This is the front end of a toy forklift's fork, which slides under a folded card pallet and lifts it. The rear part of the fork has a section of 10.2 mm wide by 6.6 mm high and ends in a flat face, taken as datum. In the middle of that face is a rectangular socket, 5.95 mm wide, 3.0 mm high and 9.3 mm deep. The tip should carry the fork at least 35 mm further forward, with its top flush, and slip easily under card. At worst the whole 30 g load, 0.3 N, hangs on the end of one tip. Children fit it by hand, without glue. There are two forks per toy and 60,000 toys a year.

A thin front edge is what gets under card. The tip is 38.5 mm long. Its top runs on almost level from the fork, while the underside rises from 6.6 mm depth at the shoulder to 1.6 mm at the end.

A plug 5.85 mm wide and 2.94 mm thick enters the socket with 0.1 mm of room in width and 0.06 mm in height, led in by a 0.3 mm chamfer round its end. One crush rib on top and one underneath, each 0.3 mm wide and 2 mm long from the shoulder, measure 3.09 mm over both, so they are 0.09 mm tight. Their inner ends slope, so that the socket's edge squeezes them and doesn't shave them off. The plug is 8.5 mm long, 0.8 mm short of the socket's floor, so the gate mark on its end touches nothing. Bending at the plug is 0.3 N × 38.5 mm / 8.4 mm³ = 1.4 MPa, far below what ABS carries.

A plain plug, 6 mm wide and 3.09 mm thick, is too tight for a child's hand: it rubs on all four sides over its whole length. Even if such a plug itself takes only a quarter of the 0.05 mm squeeze in width, its sides bear 0.0125 / 6 × 2200 MPa = 4.6 MPa on 8.5 × 3 mm each. At a friction of 0.3 that alone needs 2 × 0.3 × 4.6 × 25.5 = 70 N, and the height adds more; a child pushes comfortably with about 30 N. Crushing at about 60 MPa, the two ribs need at most 2 × 0.3 × 0.3 × 2 × 60 = 22 N.

The thick rear half would sink if solid, so a pocket on each side leaves a 1.6 mm web between flanges of about 1.4 mm. The mould parts along that web, and both pockets draw sideways without cores.

The model, in CadQuery:

```python
"""Tine tip."""

import cadquery as cq

GATE_SINK = 0.5  # the plug is this much shorter, which helps keep the gate on its end clear of the socket's floor
DRAFT, LEAST_DRAFT = 0.7, 0.5
FIRM, SLIP = 0.09, 0.06  # the crush ribs over the socket's height; the plug's room beside them
PLUG_SLIP = 0.15  # off the plug's width, which leaves 0.1 of room in the 5.95 socket
PLUG_LEAD = 0.3  # the chamfer round the plug's end
CRUSH_RIB = (0.3, 2)  # width, and length from the shoulder
TINE_SECTION = (10.2, 6.6)
TINE_PLUG = (9, 6, 3)
TIP_LENGTH = 38.5


def make_tine_tip():
    """Drawn in side view from its shoulder toward -X."""
    (width, height), (length, plug, thick) = TINE_SECTION, TINE_PLUG
    top = height / 2
    (wide, reach), rib = CRUSH_RIB, (thick + FIRM) / 2

    outline = (
        cq.Sketch()
        .polygon([(-0.05, -top), (-0.05, top), (-TIP_LENGTH, top + 0.1), (-TIP_LENGTH, top - 1.5), (-14, -top + 1), (-0.05, -top)])
        .vertices("<X")
        .fillet(0.4)
    )
    pocket = (
        cq.Workplane("XY", origin=(0, 0, width / 2))
        .polyline([(-1.6, 1.4 - top), (-1.6, top - 1.4), (-23, top - 1.4), (-23, top - 2.6), (-13.5, 2.3 - top)])
        .close()
        .extrude(0.8 - width / 2, taper=DRAFT)
    )
    end = length - GATE_SINK  # its end carries the gate
    half = (
        cq.Workplane("XY")
        .center((end - 1) / 2, 0)
        .rect(end + 1, thick - SLIP)
        .extrude((plug - PLUG_SLIP) / 2, taper=LEAST_DRAFT)
        .edges(cq.selectors.BoxSelector((length - 1, -thick, 0.1), (length + 1, thick, plug)))
        .chamfer(PLUG_LEAD)
    )
    tip = (
        cq.Workplane("XY")
        .placeSketch(outline)
        .extrude(width / 2, taper=DRAFT)
        .cut(pocket)
        .union(half)
        .mirror("XY", union=True)
    )

    # The crush ribs, above and below; they slope into the plug, so that the socket's edge doesn't shave them off
    ribs = (
        cq.Workplane("XY")
        .polyline([(-1, -rib), (reach - 0.5, -rib), (reach + 0.5, FIRM + SLIP - rib), (reach + 0.5, rib - FIRM - SLIP), (reach - 0.5, rib), (-1, rib)])
        .close()
        .extrude(wide / 2, both=True)
    )
    return tip.union(ribs)


result = make_tine_tip()
```
